Needed: the pivot on which a small lever swings beside a steel wall, to lift a safety shutter in switchgear.

The lever is 4 thick with a 12 mm bore, and runs between 11.5 and 15.5 from the wall's inner face. It swings 26 degrees each time the breaker is moved, a few hundred times in its life. Its tip, 84 from the pivot, carries 23 N; the push that lifts it comes at 20 from the pivot, on the same side, up to 45 degrees askew, on a pin that stands out from the lever, 17 to 19.7 from the wall's inner face. The wall is 3 mm steel, free on its outer face. A moving plate passes 20 from the wall's inner face, so nothing may reach that far. The lever must come off for service. Greased, indoors. 50,000 a year.

The push is about 23 x 84 / 20 = 97 N when square to the lever, and 137 N at 45 degrees; the pivot bears no more than that. It is little, so cost decides. I head the stud from C10C wire, then only face it, cut the clip's groove, and drill and tap it.

A collar of 20 diameter and 11.4 long sets the lever off the wall and leaves it 0.1 of room. Its broad foot also resists tilting: 137 N at up to 19.7 from the wall is under 3 N m, which an M6 bolt from outside holds easily. The thread is blind, 9 deep, so the bolt can't reach the journal's end.

The journal is 11.94 for the 12 bore. Behind the lever a 9 mm groove takes an E-clip, so the lever comes off without touching the bolt. With 2 mm of land beyond the groove the stud ends at 18.75, which leaves 1.25 to the passing plate.

CAD program (build123d, mm):

```python
"""Pivot stud."""

from functools import cache
from math import radians, tan
from build123d import *

O = (0, 0)
PLATE = 3
PLAY = 0.2
RUN = 0.06
PITCH = {3: 0.5, 4: 0.7, 5: 0.8, 6: 1, 8: 1.25, 14: 2}
CRADLE_X = 167.5
CRADLE_IN = CRADLE_X - PLATE
SECTOR_X, SECTOR_T, LEVER_T, PIVOT_D = 149, 6, 4, 12
PIVOT_STUDS = {"Pivot stud": (LEVER_T, 20, 6, 0), "Sector stud": (SECTOR_T, 24, 8, 2.7)}  # lever, collar, bolt, length of the spigot
CUT = Mode.SUBTRACT
AXES = {"x": (1, 0, 0), "y": (0, 1, 0), "z": (0, 0, 1)}


def point(axis, at, along):
    return {"x": (along, *at), "y": (at[0], along, at[1]), "z": (*at, along)}[axis]


def toward(axis, at, start, end):
    """A plane at start whose normal looks toward end."""
    return Plane(point(axis, at, start), x_dir=AXES["y" if axis == "x" else "x"], z_dir=Vector(AXES[axis]) * (end - start))


def rounds(axis, places, d, start, end, mode=Mode.ADD, draft=0):
    """Bosses or holes of diameter d at start; draft narrows them toward end."""
    length, foot = abs(end - start), (Align.CENTER, Align.CENTER, Align.MIN)
    with Locations([toward(axis, at, start, end).location for at in places]):
        if draft:
            Cone(d / 2, d / 2 - length * tan(radians(draft)), length, align=foot, mode=mode)
        else:
            Cylinder(d / 2, length, align=foot, mode=mode)


def holes(axis, places, d, start, end, draft=0):
    rounds(axis, places, d, start, end, CUT, draft)


def drill_hole(d, depth):
    """What a drill of 118 degrees takes out along z, to that depth at its full diameter."""
    with BuildPart(mode=Mode.PRIVATE) as hole:
        revolve(Plane.XZ * outline(O, (d / 2, 0), (d / 2, depth), (0, depth + 0.3 * d)), Axis.Z)
    return hole.part


def blind_threads(axis, places, d, start, end):
    """Threads to end, with the tap drill's run-on beyond."""
    holes(axis, places, d, start, end)
    core = drill_hole(d - PITCH[d], abs(end - start) + 2 * PITCH[d])
    with Locations([toward(axis, at, start, end).location for at in places]):
        add(core, mode=CUT)


def outline(*corners):
    """A polygon of corners (u, v), or (u, v, radius) where they are rounded."""
    if sum(p[0] * q[1] - q[0] * p[1] for p, q in zip(corners, corners[1:] + corners[:1])) < 0:
        corners = corners[::-1]
    with BuildSketch(mode=Mode.PRIVATE) as sketch:
        Polygon(*[c[:2] for c in corners], align=None)
        for corner in corners:
            if corner[2:]:
                fillet(sketch.vertices().sort_by_distance((*corner[:2], 0))[0], corner[2])
    return sketch.sketch


def stepped(start, *steps, bore=0, edge=0.4):
    """A turned shape along z: steps (diameter, z of its end), with both ends chamfered."""
    corners, z = [], start
    for d, end in steps:
        corners += [(d / 2, z), (d / 2, end)]
        z = end
    (a, _), (b, _) = corners[0], corners[-1]
    if edge:
        corners = [(a - edge, start), (a, start + edge), *corners[1:-1], (b, z - edge), (b - edge, z)]
    revolve(Plane.XZ * outline((bore / 2, start), *corners, (bore / 2, z)), Axis.Z)


CLIPS = {5: (11, 0.7), 6: (12, 0.7), 8: (16, 1), 9: (18.5, 1.1)}


def clip_end(d, groove, at, land=1.5):
    """Steps of a journal that ends at an E-clip."""
    width = CLIPS[groove][1] + 0.05
    return (d - RUN, at), (groove, at + width), (d - RUN, at + width + land)


@cache
def make_pivot_stud(lever_t, collar_d, bolt, spigot):
    collar = CRADLE_IN - SECTOR_X - lever_t - 0.1
    with BuildPart() as stud:
        stepped(-spigot, *[(PIVOT_D - RUN, 0)] * (spigot > 0), (collar_d, collar), *clip_end(PIVOT_D, 9, collar + lever_t + PLAY, 2))
        blind_threads("z", [O], bolt, -spigot, 1.5 * bolt - spigot)
    return stud.part


result = make_pivot_stud(*PIVOT_STUDS['Pivot stud'])
```
